Datum: the face that meets the barrel, outward positive.
- Closes an air cylinder's rod end, guides the rod, carries the air port and brakes the piston.
- Barrel: 40 mm bore; four M6 screws at ±19 mm, heads 9.5 x 22.5 mm, to sit below the mounting face.
- Gasket: clips on a 37 mm spigot ending at -6, with a 36.2 mm groove from -4.6 to -3.
- Rod 16 mm; bush 20 x 12 mm; rod seal 22 x 5.5 mm.
- Piston spear, 20 mm, reaches +18. Its floating seal, 28 x 4.7 mm, has its seat at 0.
- Brake needle: M5 x 0.5, 6 mm sealing bore, 2 mm orifice. A toothed washer keeps it in, jammed in a 10 mm counterbore 2.7 mm deep.
- R1/4 taper fitting, on the needle's side.
- Mounting plate with a 35 mm hole.
- 15 bar proof: 1,885 N.
- Space 60 mm square; 5 to 50 °C, dusty.
- 30,000 a year.

So many bores and pockets in one block, 30,000 times a year, call for die casting in A380, with the fits machined afterwards. Three sides have 1 degree of draft. A slide forms the port face, which stays square.

The block is 52 mm square and 27 mm thick. Counterbores of 10 mm leave 4 mm under the screw heads and sink them 0.5 mm. Pockets round the hub avoid thick metal.

A 39.95 mm pilot centres the cap in the barrel. The spear's recess is 22 mm wide, only 1 mm clear all round, so that it backs the floating seal. Ten cast flutes lead air past that seal's rim, and a 1.5 mm drilling runs from one of them to the needle.

The bush starts 1.5 mm beyond the spear's tip and stops against an 18 mm shoulder. The locating boss is turned to 34.8 mm to leave room for paint in the 35 mm hole.

The part in CadQuery (millimetres):

```python
"""Front cap."""

import cadquery as cq
from math import atan2, degrees, radians, sqrt, tan

BORE = 40
BOLT_SQUARE = 38  # the screws' square, as ISO 15552 size 40
DRILL_CONE = tan(radians(31)) / 2  # length of a 118 degree point, in diameters
CAP_W, CAP_T, CAP_R, CAP_EDGE = 52, 27, 2.5, 0.5
DRAFT, CORE_DRAFT = 1, 2
BOSS_D = 35 - 0.2  # 35 d11 once it is painted: it centres an ISO 15552 size 40 mounting
BOSS_H, NOSE_D, NOSE_H, BOSS_EDGE = 5, 31, 13, 0.4
POCKET_W, HUB_D, PAD_R, PAD_FLARE, POCKET_R, RIB_W, RIB_DROP = 46, 36.5, 7, 60, 1.3, 5.5, 1.5
POCKET_DEPTH, PORT_POCKET_DEPTH, PORT_BOSS_D, FLOOR_R = 20, 13.5, 18, 0.5
SCREW_BORE_D = 10
SCREW_HOLE_D, SCREW_SEAT = 6.4, 4
PILOT_D, PILOT_H, PILOT_EDGE, SPIGOT_D, SPIGOT_H = BORE - 0.05, 3, 0.2, 37, 6
SNAP_D, SNAP_W = 36.2, 1.6  # groove in the spigot for the gasket's barb
CUSHION_SEAT_D, RECESS_D, RECESS_DEPTH = 29, 22, 19.5  # the recess is bored close to the spear, to back the cushion seal
CUSHION_SEAL_W = 4.7
CUSHION_LIFT = 0.5
CUSHION_EDGE = 0.5
STUD_H = 0.8
CUSHION_FLOOR = STUD_H + CUSHION_LIFT + CUSHION_SEAL_W - SPIGOT_H
BUSH_D = 20
BUSH_L = 12
BUSH_LEAD = 0.8
MOUTH_D, MOUTH_LIP = 18, 1.5
ROD_SEAL_D, ROD_SEAL_W = 22, 5.5
PORT_X, PORT_Z = 4, CAP_T - 14
PORT_D = 13.16
PORT_CORE = 11.5
PORT_THREAD = 11
PORT_MOUTH = 13.8
PORT_DEPTH = 21
NEEDLE_X, NEEDLE_Z = -9, 6.5
RETAINER_BORE, RETAINER_DEPTH, RETAINER_MOUTH = 10, 2.7, 10.5
NEEDLE_BORE, NEEDLE_BORE_DEPTH, NEEDLE_BORE_LEAD, NEEDLE_DRILL, NEEDLE_DRILL_DEPTH = 6, 7.5, 0.3, 5.8, 8
NEEDLE_M, NEEDLE_PITCH, NEEDLE_TAP_DEPTH, CHAMBER_DEPTH = 5, 0.5, 14.2, 15.1  # tapped well past the seated needle
CHAMBER_D = NEEDLE_M - NEEDLE_PITCH
ORIFICE_D, ORIFICE_DEPTH, BYPASS_D, BYPASS_R, BYPASS_X = 2, 22, 1.5, 14.2, -8
FLUTES, FLUTE_D, FLUTE_FLOOR = 10, 2.5, 3.5  # cast, on the bypass's circle
BYPASS_Y = -sqrt(BYPASS_R**2 - BYPASS_X**2)
LEAD_ANGLE = 30
ROD_SEAL_Z = CAP_T + NOSE_H - MOUTH_LIP - ROD_SEAL_W


def lean(length, angle):
    return length * tan(radians(angle))


def turned(*points):
    """A solid of revolution about z, from (diameter, z) points."""
    profile = [(d / 2, z) for d, z in points]
    return cq.Workplane("XZ").polyline(profile).close().revolve(360, (0, 0), (0, 1))


def drilled(face, *steps, point=DRILL_CONE):
    """A stepped blind hole into a face, from (diameter, depth) steps; the last ends in the drill's point."""
    points, top = [(0, 0)], 0
    for d, depth in steps:
        points += [(d, -top), (d, -depth)]
        top = depth
    return turned(*points, (0, -top - d * point)).val().moved(face.plane.location)


def groove(rim, root, z, width):
    return [(rim, z), (root, z), (root, z + width), (rim, z + width)]


def port_face(x, z):
    return cq.Workplane("XZ", origin=(x, -CAP_W / 2, z))


def pocket_corner(vertex):
    """True at the ends of the ribs' flanks and on the pockets' outer sides, not where a pad's arc runs into its flare."""
    x, y = abs(vertex.X), abs(vertex.Y)
    return max(x, y) > POCKET_W / 2 - 0.01 or abs(x - y) < RIB_W / sqrt(2) + 0.01


def cap_block(hand, stock=0):
    """The cap's square body with its pockets; stock is the casting's allowance on both faces, 0 on the finished part."""
    top = CAP_T + stock
    low, high = CAP_W / 2 + lean(stock, DRAFT), CAP_W / 2 - lean(top, DRAFT)
    block = (
        cq.Workplane("XZ")
        .polyline([(-low, -stock), (low, -stock), (high, top), (-high, top)]).close()
        .extrude(CAP_W, both=True)
    )
    # a slide forms the port face, which stays square
    sides = (
        cq.Workplane("YZ")
        .polyline([(-CAP_W / 2, -stock), (low, -stock), (high, top), (-CAP_W / 2, top)]).close()
        .extrude(CAP_W, both=True)
    )
    block = block.intersect(sides)
    block = block.edges("not #Z").fillet(CAP_R)
    block = block.faces("|Z").edges().chamfer(CAP_EDGE + stock)

    pad = (
        cq.Workplane("XY")
        .polyline([(0, 0), (PAD_R, -lean(PAD_R, PAD_FLARE)), (PAD_R, lean(PAD_R, PAD_FLARE))]).close()
        .offset2D(PAD_R)
        .val()
    )
    corners = [
        cq.Location((0, 0, 0), (0, 0, 1), angle) * cq.Location((BOLT_SQUARE / sqrt(2), 0, 0))
        for angle in (45, 135, 225, 315)
    ]
    pockets = (
        cq.Sketch()
        .rect(POCKET_W, POCKET_W)
        .circle(HUB_D / 2, mode="s")
        .push(corners)
        .face(pad, mode="s")
        .rect(CAP_W / 2, RIB_W, mode="s")
        .reset()
        .clean()
        .vertices()
        .filter(pocket_corner)
        .fillet(POCKET_R)
        .reset()
    )
    port_boss = (  # crosses the pocket on the port side
        port_face(hand * (PORT_X + CAP_W / 4), PORT_Z)
        .slot2D(CAP_W / 2 + PORT_BOSS_D, PORT_BOSS_D)
        .extrude(-CAP_W / 2)
    )
    for pocket in pockets:
        at_port = pocket.Center().y < -HUB_D / 4
        depth = PORT_POCKET_DEPTH if at_port else POCKET_DEPTH
        rim = pocket.outerWire()
        floor = rim.offset2D(-lean(depth + stock, CORE_DRAFT), "intersection")[0]
        core = cq.Solid.makeLoft([
            rim.moved(cq.Location((0, 0, top))),
            floor.moved(cq.Location((0, 0, CAP_T - depth))),
        ])
        core = cq.Workplane(obj=core).faces("<Z").edges().fillet(FLOOR_R)
        block = block.cut(core.cut(port_boss) if at_port else core)

    inner, outer, slope = HUB_D, BOLT_SQUARE * sqrt(2) - 2 * PAD_R, 2 * lean(RIB_DROP + stock, 3 * CORE_DRAFT)
    return block.cut(turned((inner, top), (inner + slope, CAP_T - RIB_DROP),
                            (outer - slope, CAP_T - RIB_DROP), (outer, top)))  # the ribs lie below the face


def flutes(hand):
    """They lead air past the cushion seal's rim and core out the thick ring behind it; the bypass starts in the first."""
    mouth = FLUTE_D + 2 * lean(SPIGOT_H + FLUTE_FLOOR, CORE_DRAFT)
    flute = turned((0, -SPIGOT_H), (mouth, -SPIGOT_H), (FLUTE_D, FLUTE_FLOOR), (0, FLUTE_FLOOR)).val()
    start = degrees(atan2(BYPASS_Y, hand * BYPASS_X))
    return cq.Workplane("XY").polarArray(BYPASS_R, start, 360, FLUTES).eachpoint(lambda place: flute.moved(place))


def boss(height):
    top = CAP_T + height
    return [(BOSS_D, CAP_T), (BOSS_D, top - BOSS_EDGE), (BOSS_D - 2 * BOSS_EDGE, top)]


RECESS = [(RECESS_D, CUSHION_FLOOR), (RECESS_D, RECESS_DEPTH)]  # takes a spear and leads to the port
BUSH_END = RECESS_DEPTH + BUSH_L
BUSH_SEAT = [(BUSH_D + 2 * lean(BUSH_LEAD, LEAD_ANGLE), RECESS_DEPTH), (BUSH_D, RECESS_DEPTH + BUSH_LEAD), (BUSH_D, BUSH_END), (MOUTH_D, BUSH_END)]
SPIGOT = [(SPIGOT_D - 2 * BOSS_EDGE, -SPIGOT_H), (SPIGOT_D, BOSS_EDGE - SPIGOT_H), (SPIGOT_D, -PILOT_H),
          (PILOT_D - 2 * PILOT_EDGE, -PILOT_H), (PILOT_D, PILOT_EDGE - PILOT_H), (PILOT_D, 0)]
CUSHION_SEAT = [(CUSHION_SEAT_D + 2 * CUSHION_EDGE, -SPIGOT_H), (CUSHION_SEAT_D, CUSHION_EDGE - SPIGOT_H), (CUSHION_SEAT_D, CUSHION_FLOOR)]
NOSE = [(NOSE_D, CAP_T + BOSS_H), (NOSE_D, CAP_T + NOSE_H - BOSS_EDGE), (NOSE_D - 2 * BOSS_EDGE, CAP_T + NOSE_H)]
MOUTH = [(MOUTH_D, CAP_T + NOSE_H - BOSS_EDGE), (MOUTH_D + 2 * BOSS_EDGE, CAP_T + NOSE_H)]
hand = 1
outside = boss(BOSS_H) + NOSE
inside = BUSH_SEAT + groove(MOUTH_D, ROD_SEAL_D, ROD_SEAL_Z, ROD_SEAL_W) + MOUTH

cap = (
    cap_block(hand)
    .union(turned((0, -SPIGOT_H), *SPIGOT, (0, 0)))
    .cut(turned(*groove(PILOT_D, SNAP_D, -PILOT_H - SNAP_W, SNAP_W)))
    .union(turned((0, CAP_T), *outside, (0, outside[-1][1])))
    .cut(turned((0, -SPIGOT_H), *CUSHION_SEAT, *RECESS, *inside, (0, inside[-1][1])))
)
cap = (
    cap.copyWorkplane(cq.Workplane("XY", origin=(0, 0, CAP_T)))
    .rarray(BOLT_SQUARE, BOLT_SQUARE, 2, 2)
    .cboreHole(SCREW_HOLE_D, SCREW_BORE_D, CAP_T - SCREW_SEAT)
)

port = port_face(hand * PORT_X, PORT_Z)
cap = (
    cap.copyWorkplane(port)
    .cskHole(PORT_D, PORT_MOUTH, 90, PORT_THREAD)
    .cut(drilled(port, (PORT_CORE, PORT_DEPTH)))
)

needle = port_face(hand * NEEDLE_X, NEEDLE_Z)
cap = (
    cap.copyWorkplane(needle)
    .cskHole(RETAINER_BORE, RETAINER_MOUTH, 90, RETAINER_DEPTH)
    .cut(drilled(needle, (NEEDLE_BORE, NEEDLE_BORE_DEPTH), (NEEDLE_DRILL, NEEDLE_DRILL_DEPTH),
                 (NEEDLE_M, NEEDLE_TAP_DEPTH), (CHAMBER_D, CHAMBER_DEPTH)))
    .cut(drilled(needle, (ORIFICE_D, ORIFICE_DEPTH)))
    .cut(drilled(needle, (NEEDLE_BORE + 2 * NEEDLE_BORE_LEAD, RETAINER_DEPTH), point=0.5))  # lead-in for the O-ring
)

bypass = (  # trapped air comes to the needle this way
    cq.Workplane("XY", origin=(hand * BYPASS_X, BYPASS_Y, -SPIGOT_H))
    .circle(BYPASS_D / 2)
    .extrude(SPIGOT_H + NEEDLE_Z)
)
cap = cap.cut(bypass).cut(flutes(hand))

result = cap
```
